- Carries a servo's torque into the fork ear of the next link of a snake robot.
- Datum: the shaft's shoulder, 10 mm in diameter, at z = 0. The servo's face lies 0.3 mm below it.
- Shaft above the shoulder: 15-tooth serration, 7.62 mm over the tips and 6.82 at the roots, 5 mm long, with an M4 thread in its end.
- Ear: seats at z = 4.7, has a 10 mm centre bore, and is held by eight M2.5 screws on a 21 mm circle. Their threads reach 4 mm below the seat.
- Everything, the centre screw included, stays below z = 12.2 and within the ear's 30 mm diameter.
- Torque: 8.3 N m at peak, in both directions.
- Dry indoor use. Quantity: 56 a year.

At 8.3 N m the serration takes 2.3 kN at its mean radius of 3.6 mm, on teeth only 0.4 mm high, and the load reverses. That calls for steel, here C45. The piece is round, so it is turned, then drilled and tapped; the serration is broached, 0.01 mm smaller on each side than the shaft's, so that it sits tight when the load reverses.

A broach needs somewhere to leave its chips, so a relief of 7.8 mm diameter and 1.5 mm length follows the 5 mm of teeth. A cone at the mouth leads the shaft in.

The disc is 27 mm across, which leaves 1.75 mm outside the M2.5 holes. Its 4.7 mm thickness holds the screws' 4 mm of thread. A pilot of 9.8 mm centres the ear and stands 5 mm high. Above the relief, 3.2 mm of metal round a 4.5 mm hole takes the M4 screw that draws the horn onto the shoulder.

The part in CadQuery (millimetres):

```python
"""Horn."""

import math
import cadquery as cq

SPLINE_D, SPLINE_ROOT, SPLINE_TEETH, SPLINE_L, SPLINE_LEAD = 7.6, 6.8, 15, 5, 0.6  # 15-tooth servo spline
RELIEF_D = 7.8
RELIEF_L = 1.5
DISC_D = 27
DISC_T = 4.7
DISC_EDGE = 0.3
PILOT_D, PILOT_H = 9.8, 5  # centres the ear by its reamed hole
BOLT_CIRCLE = 21
BOLTS = 8
BOLT_M = 2.5
HORN_HOLE = 4.5


def spline_section(play=0):
    """The serration that takes the servo's output shaft."""
    corners = []
    for k in range(2 * SPLINE_TEETH):
        radius = (SPLINE_ROOT if k % 2 else SPLINE_D) / 2 + play
        corners.append((radius * math.cos(k * math.pi / SPLINE_TEETH), radius * math.sin(k * math.pi / SPLINE_TEETH)))
    return corners


def disc():
    """The horn's blank: a disc with a pilot for the ear and a ring of M2.5 holes."""
    return (
        cq.Workplane("XY")
        .circle(DISC_D / 2)
        .extrude(DISC_T)
        .edges("%CIRCLE")
        .chamfer(DISC_EDGE)
        .faces(">Z")
        .workplane()
        .circle(PILOT_D / 2)
        .extrude(PILOT_H)
        .faces(">Z")
        .edges()
        .chamfer(DISC_EDGE)
        .faces(">Z")
        .workplane()
        .polarArray(BOLT_CIRCLE / 2, 0, 360, BOLTS)
        .hole(BOLT_M)
    )


spline = cq.Workplane("XY").polyline(spline_section()).close().extrude(SPLINE_L)
lead = cq.Workplane(
    obj=cq.Solid.makeCone(SPLINE_ROOT / 2 + SPLINE_LEAD, SPLINE_ROOT / 2 - DISC_EDGE, SPLINE_LEAD + DISC_EDGE)
)
relief = cq.Workplane("XY", origin=(0, 0, SPLINE_L)).circle(RELIEF_D / 2).extrude(RELIEF_L)

result = (
    disc()
    .cut(spline)
    .cut(lead)
    .cut(relief)
    .faces(">Z")
    .workplane(origin=(0, 0, 0))
    .hole(HORN_HOLE)
)
```
